Inside a robot's hollow eyeball sits a carrier that pans the eye and lets the ball tilt on it. Datum: ball centre; x right, y back, z up.

- It pans ±45° about z on a 4 mm shoulder screw with an M3 thread 3.5 mm long, which comes from below. The bearing's shim ends at z = -3.5.
- A link pulls it at (10, 0) from below, by a 2.5 mm shoulder screw with a 2 mm long M2 thread, with up to 54 N.
- The ball tilts ±40° about x. Its inner cheeks are 49.4 mm apart, bored for 3 mm headless pivots with M3 ends.
- It carries the tilt servo: body 23 x 8 mm, shaft along x at y = 18, z = 7.5. The lugs' rear face lies at x = -1.5, with screw holes at y = -1 and 27.
- Another servo's corner stands 31.3 mm from the pan axis, at the same height.
- 20 a year, indoors.

The pan axis, tilt axis and servo must keep their places to one another, so I mill the carrier from one block of 6061 aluminium. A folded sheet would have no depth for the pivots' threads.

A bar 7 mm square and 49 mm long lies on the tilt axis. Its ends are tapped M3 for the ball's pivots and leave 0.2 mm to each cheek. From below, an M3 thread takes the pan screw, and an M2 thread 10 mm to the side takes the link.

A 6 mm wide arm runs back from the bar. Two posts on it, each 8 mm high, stand before and behind the servo with 0.2 mm to spare at either end. The lugs lie against them at x = -1.5, on M2 threads.

The arm ends at y = 29.7. Its outer corner is 30.6 mm from the pan axis and passes the other servo by 0.7 mm, so the rear post is only 5 mm long.

CAD program (build123d, mm):

```python
"""Swing frame. The ball tilts on the ends of its cross bar; the tilt servo lies between its two posts."""

from build123d import *

PITCH = {2: 0.4, 2.5: 0.45, 3: 0.5, 4: 0.7, 5: 0.8}
SERVO_L = 23
SERVO_W = 8
SERVO_MID = 5
LUG_T, LUG_HOLES = 1.5, (-9, 19)
EYE_CRANK, SWING_HALF, SWING_T = 10, 24.5, 7
TILT_AT = (18, 7.5)
X, Y, Z = Vector(1, 0, 0), Vector(0, 1, 0), Vector(0, 0, 1)
UP = (Align.CENTER, Align.CENTER, Align.MIN)


def spot(at, z=Z, x=None):
    """A place whose z points that way."""
    return Plane(at, x or (Y if abs(z.X) > 0.9 else X), z).location


def rod(points, d, length, way=Z, mode=Mode.ADD):
    """A cylinder from each point, along way."""
    with Locations(*[spot(p, way) for p in points]):
        Cylinder(d / 2, length, align=UP, mode=mode)


def drill(points, d, depth, way=-Z):
    rod(points, d, depth, way, Mode.SUBTRACT)


def tap(points, d, depth, way=-Z):
    """Blind threads; the drill goes three pitches further."""
    drill(points, d, depth, way)
    drill(points, d - PITCH[d], depth + 3 * PITCH[d], way)


half, wall = SWING_T / 2, -LUG_T
screws = [TILT_AT[0] - x for x in LUG_HOLES]
front, rear = TILT_AT[0] - SERVO_MID - SERVO_L / 2 - 0.2, TILT_AT[0] - SERVO_MID + SERVO_L / 2 + 0.2
with BuildPart() as frame:
    with BuildSketch(Plane.XY.offset(-half)) as outline:
        Rectangle(2 * SWING_HALF, SWING_T)
        with Locations((wall, 0)):
            Rectangle(6, rear + 5, align=(Align.MAX, Align.MIN))
        fillet([v for v in outline.vertices() if abs(v.Y - half) < 0.01 and abs(v.X) < 10], 2.5)
    extrude(amount=SWING_T)
    with BuildSketch(Plane.XY.offset(half)):
        with Locations((wall, -half)):
            Rectangle(6, front + half, align=(Align.MAX, Align.MIN))
        with Locations((wall, rear)):
            Rectangle(6, 5, align=(Align.MAX, Align.MIN))
    extrude(amount=SERVO_W)
    tap([(0, 0, -half)], 3, 4.5, Z)
    drill([(EYE_CRANK, 0, half)], 2, SWING_T)
    drill([(wall, y, TILT_AT[1]) for y in screws], 2, 6, -X)
    for side in (-1, 1):
        tap([(side * SWING_HALF, 0, 0)], 3, 5, X * -side)

result = frame.part
```
